This is the moving face of a round robot's bumper, 20 a year. Heights are from the floor, radii from the robot's axis. A switching profile on the base has its face at 284.5 mm radius, between 98 and 114 mm high, and wants 3 mm of air before it is touched; it closes when pressed by 0.5 mm. The shell above has a radius of 282 mm, and the hatch over its rear stands out to 284.6 mm; neither must be hit first, from any side. Sensors look out over the bumper, so nothing may stand above 146 mm. Eight hangers with pads 30 mm wide carry it from inside, at 121 to 139 mm. At the rear a charging dock reaches in to a contact block 100 × 30 mm, centred at 75 mm. Knocks come at 0.15 m/s from an 80 kg robot, 0.9 J.

A plain hoop does it. The switch sets the inside at 284.5 + 3 = 287.5 mm; with 1.52 mm sheet the outside is 289 mm, which leads the shell by 7 mm and the hatch at the rear by 4.4 mm. The switch closes after 3 + 0.5 = 3.5 mm, so 0.9 mm before the hatch is met.

I laser-cut a strip of 5052 aluminium, roll it, weld the one seam and paint it. This alloy rolls and welds well, and the hoop weighs under 0.8 kg, so the hangers carry little. Such a thin hoop is limp across its diameter, and the eight hangers have to hold it round.

It runs from 40 to 145 mm high, which covers the whole switch and the hanger pads and stays 1 mm below the sensors' view. The opening at the rear is 111 × 37 mm, leaving 5.5 mm at each side of the contact block and 3.5 mm above and below for the dock to reach in.

The part in build123d (millimetres):

```python
"""Skirt. The bumper: it floats on rubber mounts, and a push from any side closes the switch behind it before shell or hatch is met.

z = 0 is its lower edge, 40 mm above the floor. The front is -y, and a bearing is an angle from the front toward +x.
"""

from build123d import *

SKIN = 1.52
SKIRT_R = 289
SKIRT_Z = 40
BAND_Z = 145
SKIRT_SEAM = 145
SEAM_GAP = 0.05
DOCK_Z = 75
DOCK_W = 100
DOCK_H = 30
DOCK_ROOM = (DOCK_W + 10, DOCK_H + 6)


def outline(points, plane=Plane.XZ):
    """A sketch through points (x, y), or (x, y, radius) where the corner is round."""
    with BuildSketch(plane) as sketch:
        with BuildLine():
            Polyline(*[p[:2] for p in points], close=True)
        make_face()
        for x, y, radius in (p for p in points if len(p) == 3):
            fillet(sketch.vertices().sort_by_distance((x, y, 0))[0], radius)
    return sketch.sketch


def sector(r, t, z0, z1, first, last):
    """The section of a rolled wall at its first bearing, and the angle that it is turned through."""
    return dict(profiles=outline([(r - t, z0), (r, z0), (r, z1), (r - t, z1)], Plane.YZ.rotated((0, 0, first + 180))), axis=Axis.Z, revolution_arc=last - first)


def radial(bearing, r, z):
    """A place on a round wall: z points outward and y upward."""
    return Rot(0, 0, bearing) * Pos(0, -r, z) * Rot(90, 0, 0)


def block(length, width, z0, z1, points=((0, 0),), on=Location(), mode=Mode.ADD):
    with Locations(*[on * Pos(x, y, (z0 + z1) / 2) for x, y in points]):
        Box(length, width, abs(z1 - z0), mode=mode)


def dock_window(width, height, on):
    block(width + 1, height + 1, -15, 5, on=on, mode=Mode.SUBTRACT)


with BuildPart() as skirt:
    revolve(**sector(SKIRT_R, SKIN, 0, BAND_Z - SKIRT_Z, SKIRT_SEAM + SEAM_GAP - 360, SKIRT_SEAM))
    dock_window(*DOCK_ROOM, radial(180, SKIRT_R, DOCK_Z - SKIRT_Z))

result = skirt.part
```
